A strap round the thigh keeps each leg of a wearable chair in place. Its free end must fasten anywhere along the strap and open by hand.

- Strap: woven, 25 mm wide, 1.2 mm thick, with a loop face outward.
- Where it closes, the strap lies on a bend of 61 mm radius, measured to the middle of its thickness. The free end comes back over it, outside.
- The fastening piece goes between the two layers and is sewn under the free end, which can spare up to 20 mm for the seam.
- Pull: the leg weighs 7 N; allow 20 N in brisk walking. It carries no seat load.
- It must not peel open when trousers rub along it.
- Sweat, rain, washing by hand.
- Two per set, 60,000 a year.

The strap already has a loop face, so a piece of hook tape closes it at any girth with no further hardware. It is cut from a roll as wide as the strap, 25 mm, and is 1 mm thick.

The tab is 80 mm long. A lap of 15 mm goes under the strap's end for the seam; the other 65 mm grips. That is about 1,600 mm² of hooks, so a pull of 20 N loads them with only 0.013 N/mm² in shear.

Peeling starts at corners, so the free end is cut round, with 10.5 mm radii. The tape is flexible and is shown as worn, lying on the outside of the strap's bend.

The part in CadQuery (millimetres):

```python
"""Thigh hook tab. The strap's bend is centred on x = -13, y = 61, and the tab's width lies along z."""

import math
import cadquery as cq

THIGH_W, THIGH_T = 25, 1.2
LAYER = 0.05  # between two layers that are sewn or hooked together
HOOK_T, TAB_L = 1, 80  # the hook tab: thickness, length
THIGH_TAB = 183  # where it meets its strap's arc
THIGH_ARC = (-13, 61, 61)  # centre, radius


def polar(radius, angle, centre=(0, 0)):
    return (centre[0] + radius * math.cos(math.radians(angle)), centre[1] + radius * math.sin(math.radians(angle)))


def leaving(radius, angle, length):
    """The point that a strap reaches when it leaves an arc at this angle and runs straight on; a negative length lies before the arc."""
    return polar(length, angle + 90, polar(radius, angle, THIGH_ARC))


tab_radius = THIGH_W / 2 - 2
before, nose = 1, tab_radius + 1  # the straights at its two ends
middle = THIGH_ARC[2] + (THIGH_T + HOOK_T) / 2 + LAYER  # radius to the middle of the tab, which lies on the strap
inner, outer = middle - HOOK_T / 2, middle + HOOK_T / 2
end = THIGH_TAB + math.degrees((TAB_L - before - nose) / middle)
halfway = (THIGH_TAB + end) / 2

band = (
    cq.Workplane("XY")
    .moveTo(*leaving(inner, THIGH_TAB, -before))
    .lineTo(*leaving(inner, THIGH_TAB, 0))
    .threePointArc(polar(inner, halfway, THIGH_ARC), leaving(inner, end, 0))
    .lineTo(*leaving(inner, end, nose))
    .lineTo(*leaving(outer, end, nose))
    .lineTo(*leaving(outer, end, 0))
    .threePointArc(polar(outer, halfway, THIGH_ARC), leaving(outer, THIGH_TAB, 0))
    .lineTo(*leaving(outer, THIGH_TAB, -before))
    .close()
    .extrude(THIGH_W / 2, both=True)
)

# its last end is cut round
tip = leaving(middle, end, nose)
corners = cq.selectors.NearestToPointSelector((*tip, -THIGH_W / 2)) + cq.selectors.NearestToPointSelector((*tip, THIGH_W / 2))
result = band.edges(corners).fillet(tab_radius)
```
